A toy quadcopter has two ducted rotors on each side, and one guard covers the outboard part of both. We need 200,000 a year. Datum: floor level; x outboard from the aircraft's middle; mm.

- Rotor axes at (45, 32) and (45, −32); propellers 55 across, hub tops at z 24.5, turning at up to 28,000 rpm.
- ABS duct rims: outer radius 33.2, top z 24, underside z 20.
- Below each rim are three openings about 5 wide, reaching in to radius 32.3, at 110°, 33° and −46° from outboard on the rear duct, mirrored on the front one.
- It goes on and off by hand, from above, without tools, and stays on in damp air.
- A 5 N push from above must not reach a propeller.
- It should block little air.
- It stays within x 90 and y ±75.

Air has to pass, so the guard is an open lattice: two lobes joined by a bridge, with ribs only 1.4 mm wide. I put the stiffness into their 2.7 mm depth. The lattice domes up by 3.1 mm, which leaves 2.9 mm above the hubs. I estimate that about 8 N in the middle would close that gap; this is to be tested.

Nylon would be tougher, but the outermost clips stand 127 mm apart. Growth of 0.7% in damp air would move each end out by over 0.4 mm, most of a barb's grip. ABS keeps pace with the ABS rims.

Three clips on each lobe, 4.2 mm wide, reach down outside the rim and hook 0.6 mm under it with 0.2 mm of play. Small pads beside each leg rest on the rim's top, so a push goes into the duct. A core from above forms the barbs, so the mould needs no side cores.

CAD program (FreeCAD, mm):

```python
"""Guard."""

import math

import FreeCAD as App
import Part
from FreeCAD import Vector

ROTOR_X, ROTOR_Y = 45, 32
THROAT_R, DUCT_R = 28.6, 33.2
RING_TOP = 24
SPLIT = 20
DRAFT, SHUT_OFF = 1.5, 3  # edges at which the mould's halves shut on each other lean further
GUARD_R, RIB, INNER_RING_R = (33.4, 34.7), 1.4, 15.6
GUARD_Z, GUARD_T, DOME_RISE, DOME_R, RIM_FALL = 24.3, 2.7, 3.1, 19, 0.8  # depth of the ribs and height of the dome
KNEE, FORK = (-2, -1.3), (5.8, 1.6)
END_BAR, SPOKES, BRIDGE_HALF = 115, (65, -34), 2.6
CLIPS, CLIP_W, CLIP_FOOT, BARB, BARB_PLAY = (110, 33, -46), 4.2, 17.6, 0.6, 0.2
WINDOW_R = 0.7  # rounding of the windows' corners
ORIGIN, Z_AXIS = Vector(0, 0, 0), Vector(0, 0, 1)


def lean(height, angle=DRAFT):
    return height * math.tan(math.radians(angle))


def polar(r, angle, x=0, y=0):
    return Vector(x + r * math.cos(math.radians(angle)), y + r * math.sin(math.radians(angle)), 0)


def turned(points, sweep=360):
    """An (r, z) outline revolved about z, evenly to both sides of +x."""
    corners = [Vector(r, 0, z) for r, z in points]
    face = Part.Face(Part.makePolygon(corners + corners[:1]))
    return face.revolve(ORIGIN, Z_AXIS, sweep).rotated(ORIGIN, Z_AXIS, -sweep / 2)


def dome(low, high, fall):
    """What lies between two heights above the guard's domed underside, about a duct's axis; the top curves on down across the rim."""
    inner, outer = GUARD_R
    curves, sides = [], []
    for z, edge, drop in ((GUARD_Z + low, inner - 0.3, 0), (GUARD_Z + high, outer + 0.2, fall)):
        top = z + DOME_RISE
        run, sink = edge - DOME_R, DOME_RISE + drop
        arc_r = (run**2 + sink**2) / (2 * sink)
        half = math.asin(run / arc_r) / 2
        middle = (DOME_R + arc_r * math.sin(half), top - arc_r * (1 - math.cos(half)))
        spots = [(0, top), (DOME_R, top), middle, (edge, z - drop), (outer + 6, z - drop)]
        a, b, c, d, e = [Vector(-r, 0, h) for r, h in spots]
        curves += [Part.LineSegment(a, b), Part.Arc(b, c, d), Part.LineSegment(d, e)]
        sides.append((a, e))
    curves += [Part.LineSegment(*ends) for ends in zip(*sides)]
    wire = Part.Wire(Part.sortEdges([curve.toShape() for curve in curves])[0])
    return Part.Face(wire).revolve(ORIGIN, Z_AXIS, 360)


def disc(r):
    """A round face with its seam on the -x side."""
    return Part.Face(Part.Wire(Part.makeCircle(r))).rotated(ORIGIN, Z_AXIS, 180)


def lattice_outline(inset):
    """The outer edge of one lobe and half of the bridge, drawn in by an inset."""
    outer = GUARD_R[1] - inset
    half = RIB / 2 - inset
    corner = Vector(KNEE[0] - half, KNEE[1] - lean(half, (END_BAR - 90) / 2), 0)
    along = polar(1, END_BAR)
    ahead = corner.dot(along)
    far_end = corner + along * (math.sqrt(ahead**2 - corner.dot(corner) + outer**2) - ahead)
    # The bridge between the lobes ends in a round notch
    notch_r = 2.9 + inset
    notch_x = math.sqrt((outer + notch_r) ** 2 - ROTOR_Y**2)
    touch = Vector(notch_x * outer / (outer + notch_r), -ROTOR_Y * outer / (outer + notch_r), 0)
    touch_angle = math.degrees(math.atan2(ROTOR_Y, -notch_x))
    notch_middle = polar(notch_r, (180 + touch_angle) / 2, notch_x, -ROTOR_Y)
    notch_end = Vector(notch_x - notch_r, -ROTOR_Y, 0)
    foot = Vector(notch_x - notch_r, -ROTOR_Y - 4, 0)
    foot_end = Vector(corner.x, -ROTOR_Y - 4, 0)
    curves = [
        Part.LineSegment(corner, far_end),
        Part.Arc(far_end, Vector(outer, 0, 0), touch),
        Part.Arc(touch, notch_middle, notch_end),
        Part.LineSegment(notch_end, foot),
        Part.LineSegment(foot, foot_end),
        Part.LineSegment(foot_end, corner),
    ]
    return Part.Wire([curve.toShape() for curve in curves])


def window_cores():
    """The lattice's windows, smaller all round by the radius of their corners."""
    floor = BRIDGE_HALF - ROTOR_Y + WINDOW_R
    far_end = polar(45, END_BAR, *KNEE)
    knee = Vector(KNEE[0], KNEE[1], 0)
    covered = Part.Face(Part.makePolygon([
        Vector(KNEE[0], floor, 0), Vector(45, floor, 0), Vector(45, 45, 0), far_end, knee, Vector(KNEE[0], floor, 0)]))
    width = RIB + 2 * WINDOW_R
    ribs = [disc(INNER_RING_R + width / 2).cut(disc(INNER_RING_R - width / 2))]
    stem = math.degrees(math.atan2(FORK[1] - KNEE[1], FORK[0] - KNEE[0]))
    bars = [(KNEE, END_BAR, 40), (KNEE, -90, 40), (KNEE, stem, math.dist(KNEE, FORK))] + [(FORK, angle, 40) for angle in SPOKES]
    for start, angle, length in bars:
        bar = Part.makePlane(length, width, Vector(0, -width / 2, 0))
        ribs.append(bar.rotated(ORIGIN, Z_AXIS, angle).translated(Vector(start[0], start[1], 0)))
    return disc(GUARD_R[0] - WINDOW_R).common(covered).cut(ribs).Faces


def guard_lattice(height, taper):
    """One lobe and half of the bridge, about the duct's axis; the ribs narrow upward."""
    inset = lean(height, taper)
    rise = Vector(0, 0, height)
    body = Part.makeLoft([lattice_outline(0), lattice_outline(inset).translated(rise)], True, True)
    windows = []
    for core in window_cores():
        low = core.OuterWire.makeOffset2D(WINDOW_R).Wires[0]
        high = core.OuterWire.makeOffset2D(WINDOW_R + inset).Wires[0]
        windows.append(Part.makeLoft([low, high.translated(rise)], True, True))
    return body.cut(windows)


def clip_width():
    """A guard clip's leg narrows toward its barb."""
    foot, top = [(CLIP_W / 2 + lean(z - (CLIP_FOOT + GUARD_Z) / 2, SHUT_OFF), z) for z in (CLIP_FOOT - 1, GUARD_Z + 3)]
    points = [(-foot[0], foot[1]), foot, top, (-top[0], top[1]), (-foot[0], foot[1])]
    face = Part.Face(Part.makePolygon([Vector(THROAT_R, y, z) for y, z in points]))
    return face.extrude(Vector(GUARD_R[1] + 1 - THROAT_R, 0, 0))


def make_clip():
    """The leg and the pads of a clip on the +x side."""
    inner, outer = GUARD_R
    hook = SPLIT - BARB_PLAY
    leg = turned([(inner, GUARD_Z + 0.3), (outer - 0.05, GUARD_Z + 0.3), (outer - 0.3, CLIP_FOOT), (DUCT_R + 0.2, CLIP_FOOT), (DUCT_R - BARB, hook - 0.6),
                  (DUCT_R - BARB, hook), (DUCT_R + 0.08, hook)], 12)
    leg = leg.common(clip_width())
    # A pad on each side of the leg rests on the duct's lip
    pad = turned([(DUCT_R - 0.9, RING_TOP), (inner + 0.4, RING_TOP), (inner + 0.4, GUARD_Z + 0.9), (DUCT_R - 0.85, GUARD_Z + 0.9)], 2.2)
    return [leg] + [pad.rotated(ORIGIN, Z_AXIS, way * 5.4) for way in (1, -1)]


def make_guard():
    lobe = guard_lattice(GUARD_T + DOME_RISE + 0.5, 1).translated(Vector(0, 0, GUARD_Z - 0.1))
    lobe = lobe.common(dome(0, GUARD_T, RIM_FALL))
    clip = make_clip()
    lobe = lobe.fuse([piece.rotated(ORIGIN, Z_AXIS, angle) for angle in CLIPS for piece in clip]).removeSplitter()
    half = lobe.translated(Vector(ROTOR_X, ROTOR_Y, 0)).common(Part.makeBox(200, 100, 100, Vector(-50, 0, 0)))
    return half.fuse(half.mirror(ORIGIN, Vector(0, 1, 0))).removeSplitter()


result = make_guard()
Part.show(result)
```
